A tracked carrier's idler is carried by this block, which slides 20 mm forward in the side frame to set the track. Depths count inward from the frame's outer face. The frame is 18 mm deep and has a fork 50.4 mm wide, narrowed to 39.4 mm by a 1.6 mm ledge on the outside. Two M4 threads sit in its inner face, 30 mm above and below the idler's axis and level with the middle of the travel. The idler's axle runs in two bearings, 30 x 42 x 7 mm, side by side from 2 mm deep; its 36 mm head lies behind them. An M5 jack screw pushes from the rear at 26 mm depth, against a cross member that stays 39 mm behind the axis at the rear end of the travel. The track pulls with up to 140 N, mostly rearward, 14 mm outside the outer face. Four are built a year, for damp grass.

With the track 19.5 mm outside the outer bearing's middle and the bearings only 7 mm apart, 140 N becomes 140 x 26.5 / 7 = 530 N on the outer one. Its static rating is near 2.9 kN. In the seat, ribs cover a quarter of the 42 x 7 mm, so they see about 7 MPa, which PETG takes.

I print the block on its flange. The seat then stands upright, and its 18 crush ribs grip the bearings without boring. A 50 mm spigot slides in the fork. The 13 mm flange, 58 x 74 mm, lies on the frame's inner face and resists tilting. Its two slots are 20 mm long between centres, so the clamp screws stay in the frame while the block moves.

The jack screw works in a 10 mm heat-set insert in the rear face, which lies 32 mm behind the axis. Its hole runs on into the bore, so that the screw has room when the block is fully back.

The part in CadQuery (millimetres):

```python
"""Tension block. Carries the idler's two bearings; +x is forward, z is depth."""

import cadquery as cq

TAKE_UP = 20
TRUSS_T = 18
BIG_BEARING = (30, 55, 13, 38, 36)  # 6006-2RS: bore, outside, width, inner ring, the shoulder that this bears on
SLIM_BEARING = (30, 42, 7, 34, 33.5)  # 6806-2RS
KEEPER_T = 3
SHOULDER = TRUSS_T - KEEPER_T - BIG_BEARING[2]
SLIM_THROAT = 39.4
PRESS = 0.08
LEAD_IN = 0.5
RIBS, RIB_ANGLE, RIB_H = 18, 5, 0.25  # crush ribs in the printed bearing seats
SPIGOT_D = 50
CLAMP_Z = 30
BLOCK_T, BLOCK_H, BLOCK_TAIL, BLOCK_NOSE, JACK_DEPTH = 13, 74, 32, 24, 26
CLEAR = {3: 3.4, 4: 4.5, 5: 5.5}
INSERT_L = {4: 8, 5: 10}


def seat(at, d, deep):
    """A bore with a lead-in, down from the given workplane."""
    lead_in = cq.Solid.makeCone(
        d / 2 + LEAD_IN, d / 2 - LEAD_IN, 2 * LEAD_IN, at.plane.origin, at.plane.zDir * -1
    )
    return at.circle(d / 2).extrude(-deep).union(cq.Workplane(obj=lead_in))


def ribbed_seat(at, d, deep):
    """A bearing's seat as printed, down from the given workplane: only ribs grip the ring, and they give by what the bore comes out small."""
    gaps = (
        at.workplane(offset=-deep)
        .polarArray(0, 0, 360, RIBS)
        .cylinder(
            deep,
            (d - PRESS) / 2 + RIB_H,
            angle=360 / RIBS - RIB_ANGLE,
            centered=(True, True, False),
            combine=False,
        )
    )
    return seat(at, d - PRESS, deep).add(gaps)


def insert_hole(at, m, deep):
    """The hole of a heat-set insert, with room for the screw's tip, down from the given workplane."""
    tip = at.circle((m + 0.4) / 2).extrude(-deep)
    return at.circle((m + 1) / 2).extrude(-INSERT_L[m]).union(tip)


spigot = (
    cq.Workplane("XY", origin=(0, 0, SHOULDER))
    .circle(SPIGOT_D / 2)
    .extrude(TRUSS_T - SHOULDER)
    .faces("<Z")
    .chamfer(LEAD_IN)
)

block = cq.Workplane("XY", origin=(0, 0, TRUSS_T))
slots = (
    block.pushPoints([(0, CLAMP_Z), (0, -CLAMP_Z)])
    .slot2D(TAKE_UP + CLEAR[4], CLEAR[4])
    .extrude(BLOCK_T)
)
collar = block.circle(SPIGOT_D / 2 + 1).extrude(BLOCK_T)
slider = (
    block.center((BLOCK_NOSE - BLOCK_TAIL) / 2, 0)
    .rect(BLOCK_NOSE + BLOCK_TAIL, BLOCK_H)
    .extrude(BLOCK_T)
    .edges("|Z")
    .fillet(12)
    .union(collar)
    .cut(slots)
    .union(spigot)
)

underside = cq.Workplane(cq.Plane((0, 0, SHOULDER), (1, 0, 0), (0, 0, -1)))
slider = slider.cut(ribbed_seat(underside, SLIM_BEARING[1], 2 * SLIM_BEARING[2]))
slider = slider.cut(cq.Workplane("XY").circle(SLIM_THROAT / 2).extrude(TRUSS_T + BLOCK_T + 1))

tail = cq.Workplane(cq.Plane((-BLOCK_TAIL, 0, JACK_DEPTH), (0, 1, 0), (-1, 0, 0)))
slider = slider.cut(insert_hole(tail, 5, BLOCK_TAIL))

result = slider
```
